This shaft carries a robot's screen head and turns 45 degrees each way. Heights are from the underside of its mounting plate; x is the tilt axis.

- Two bearings, 30 × 42 × 7, at 0 to 7 and 69 to 76 mm. The lower outer ring is pressed into the housing; the upper one slides.
- Below: a ring magnet, 30.05 mm bore, at −6 to −2.5; then a pulley clutch with a 25 mm bush and washers keyed 23.1 mm across flats; an M25 × 1.5 nut near −30.
- Above: cheeks against x = 20 and x = −21, from 82 mm up, each with two M4 screws at y = ±8.5 and a 4 mm dowel, all at 89 mm.
- Covers of 36 mm inner radius, with M3 screws front and rear at 83 and 91 mm.
- Two 6 mm stop pins point down at 29 mm radius, 61.5 degrees either side of +x.
- The head's cables pass through the middle.
- Loads: 58 N sideways, 280 mm above the upper bearing; 2.2 N m of torque.
- 600 a year.

Bearings, clutch and cables share one axis, so this is a hollow turned shaft with a flange on top. Both bearing seats are cut in one chucking to keep them in line.

The bore is 20 mm, which the clutch end still allows: across its 23 mm flats 1.5 mm of wall remains, which has only 2.2 N m, the belt's pull and the clutch springs' force to carry. At the upper bearing, 58 N × 280 mm is 16 N m, and a 29.6 mm tube with this bore sees 8 MPa. Aluminium will do.

The upper seat is 30.01 mm, a light press, and the lower is 29.98 mm, so that ring slides. With the housing's fits the other way round, no pressing force crosses the balls. A 33 mm shoulder above and a circlip groove below hold the shaft endways.

The flange is 71.9 mm across and 18 mm thick, deep enough for the cheeks' threads and dowels, the covers' M3 threads and the stop pins. Its two milled flats seat the cheeks.

The part in build123d (millimetres):

```python
"""Pan spindle. Here z is the height above the floor; the mounting plate's underside, the brief's zero, lies at z = 856 (TOP_Z)."""

import math
from build123d import *

X, Y, Z = Vector(1, 0, 0), Vector(0, 1, 0), Vector(0, 0, 1)
CUT = Mode.SUBTRACT
SIDES = (1, -1)  # the robot faces -y; its left is +x
FAR = 400  # beyond any cover
PITCH = {3: 0.5, 4: 0.7, 5: 0.8, 6: 1, 8: 1.25, 16: 1, 22: 1.5, 25: 1.5}
TILT_Z = 1068
PAN_RANGE = 45
OVERRUN = 2
NECK_Z = 934
NECK_SCREWS = (939, 947)
TOP_Z = 856
PAN_TOP = 932
PAN_PIN_R = 29
PAN_PIN = (6, 30)
PIN_UNDER = 0.02
SPINDLE_END = 825
SPINDLE_SHOULDER = 849.5
SPINDLE_FLATS = 23
SPINDLE_OUT = [(24.98, SPINDLE_END, SPINDLE_SHOULDER), (29.98, SPINDLE_SHOULDER, TOP_Z - 1.7), (28.6, TOP_Z - 1.7, TOP_Z - 0.1), (29.98, TOP_Z - 0.1, TOP_Z + 8),
               (29.6, TOP_Z + 8, PAN_TOP - 8), (30.01, PAN_TOP - 8, PAN_TOP), (33, PAN_TOP, NECK_Z), (71.9, NECK_Z, 952)]
SPINDLE_IN = [(20, SPINDLE_END, 952)]
CHEEK_Z = 938
CHEEK_SCREWS = [(8.5, 945), (-8.5, 945)]
DRIVE_CHEEK_X = 20
PIVOT_CHEEK_X = -21
CHEEK_DOWEL, DOWEL_AT = (4, 10), (0, 945)


def polar(r, angles, u=0, v=0):
    return [(u + r * math.cos(math.radians(a)), v + r * math.sin(math.radians(a))) for a in angles]


def level(z):
    return Plane.XY.offset(z)


def outline(plane, corners, grow=0.0):
    """A face from corners (u, v, radius), moved outward by grow."""
    points = [Vector(u, v) for u, v, _ in corners]
    hand = math.copysign(1, sum(a.cross(b).Z for a, b in zip(points, points[1:] + points[:1])))
    turns = []
    for k, p in enumerate(points):
        a, b = (p - points[k - 1]).normalized(), (points[(k + 1) % len(points)] - p).normalized()
        p += (a + b).cross(Z) * (hand * grow / (1 + a.dot(b)))
        half = math.radians(a.get_angle(b)) / 2
        r = corners[k][2] and max(corners[k][2] + grow * hand * math.copysign(1, a.cross(b).Z), 0.5)
        turns.append([p - a * r * math.tan(half), p + (b - a).normalized() * r * (1 / math.cos(half) - 1), p + b * r * math.tan(half)] if r else [p])
    edges = []
    for turn, following in zip(turns, turns[1:] + turns[:1]):
        if len(turn) > 1:
            edges.append(Edge.make_three_point_arc(*turn))
        if (following[0] - turn[-1]).length > 1e-6:
            edges.append(Edge.make_line(turn[-1], following[0]))
    return plane * Face(Wire(edges))


def room(x=(-FAR, FAR), y=(-FAR, FAR), z=(-FAR, 4 * FAR)):
    """A box between limits."""
    return Solid.make_box(*(abs(b - a) for a, b in (x, y, z)), Plane(tuple(min(v) for v in (x, y, z))))


def rod(at, way, d, length, draft=0.0):
    """A cylinder from a point, or a cone that widens by draft."""
    plane = Plane(Vector(at), z_dir=way)
    return Solid.make_cone(d / 2, d / 2 + length * math.tan(math.radians(draft)), length, plane) if draft else Solid.make_cylinder(d / 2, length, plane)


def drill(plane, points, d, depth):
    """Holes that go into the piece behind the plane (before it, if depth is negative)."""
    add([rod(plane.from_local_coords(p[:2]), plane.z_dir * -math.copysign(1, depth), d, abs(depth)) for p in points], mode=CUT)


def tap(plane, points, d, depth):
    """Blind threads that go into the piece behind the plane, with the tap drill's run-out and point."""
    core, deep = (d - PITCH[d]) / 2, depth + 3 * PITCH[d]
    shape = Solid.revolve(outline(Plane.XZ, [(r, -z, 0) for r, z in ((0, 0), (d / 2, 0), (d / 2, depth), (core, depth), (core, deep), (0, deep + 0.6 * core))]), 360, Axis.Z)
    add([plane * Pos(*p[:2]) * shape for p in points], mode=CUT)


def reamed(plane, d, depth, run_out):
    """A blind reamed hole behind the plane's origin, with the drill's run-out and point."""
    core, deep = d / 2 - 0.1, depth + run_out
    corners = [(r, -z, 0) for r, z in ((0, 0), (d / 2, 0), (d / 2, depth), (core, depth), (core, deep), (0, deep + 0.37 * core))]
    add(plane * Solid.revolve(outline(Plane.XZ, corners), 360, Axis.Z), mode=CUT)


def stepped(steps, way=1, edge=0.4):
    """Radius and height along a turned outside (way 1) or bore (-1), with lead-in chamfers."""
    points = []
    for k, (d, low, high) in enumerate(steps):
        for z, other, inward in ((low, k - 1, 1), (high, k + 1, -1)):
            beside = steps[other] if 0 <= other < len(steps) else None
            free = high - low > 1.9 and (not beside or way * (d - beside[0]) > 2.5)
            points += [(d / 2 - way * edge, z), (d / 2, z + inward * edge)][::inward] if free else [(d / 2, z)]
    return points


def turned(outside, inside=None):
    bore = stepped(inside, -1) if inside else [(0, outside[0][1]), (0, outside[-1][2])]
    spun(stepped(outside) + bore[::-1])


def spun(points, mode=Mode.ADD):
    revolve(outline(Plane.XZ, [(*p, 0)[:3] for p in points]), Axis.Z, mode=mode)


PAN_PINS = polar(PAN_PIN_R, [s * (PAN_RANGE + OVERRUN + math.degrees(math.asin((8.5 + PAN_PIN[0]) / 2 / PAN_PIN_R))) for s in SIDES])

r = SPINDLE_OUT[-1][0] / 2
with BuildPart() as spindle:
    turned(SPINDLE_OUT, SPINDLE_IN)
    for s, x in zip(SIDES, (DRIVE_CHEEK_X, PIVOT_CHEEK_X)):
        add(room(x=(x, s * 50), z=(CHEEK_Z, TILT_Z)), mode=CUT)
        add(room(x=(s * SPINDLE_FLATS / 2, s * 50), z=(0, SPINDLE_SHOULDER)), mode=CUT)
        tap(Plane((x, 0, 0), x_dir=Y * s, z_dir=X * s), CHEEK_SCREWS, 4, 8)
        reamed(Plane((x, *DOWEL_AT), z_dir=X * s), CHEEK_DOWEL[0] - PIN_UNDER, CHEEK_DOWEL[1] / 2 + 0.5, 1)
        tap(Plane((0, -s * r, 0), x_dir=X * s, z_dir=Y * -s), [(0, z) for z in NECK_SCREWS], 3, 7)
    drill(level(NECK_Z), PAN_PINS, PAN_PIN[0] - PIN_UNDER, -20)

result = spindle.part
```
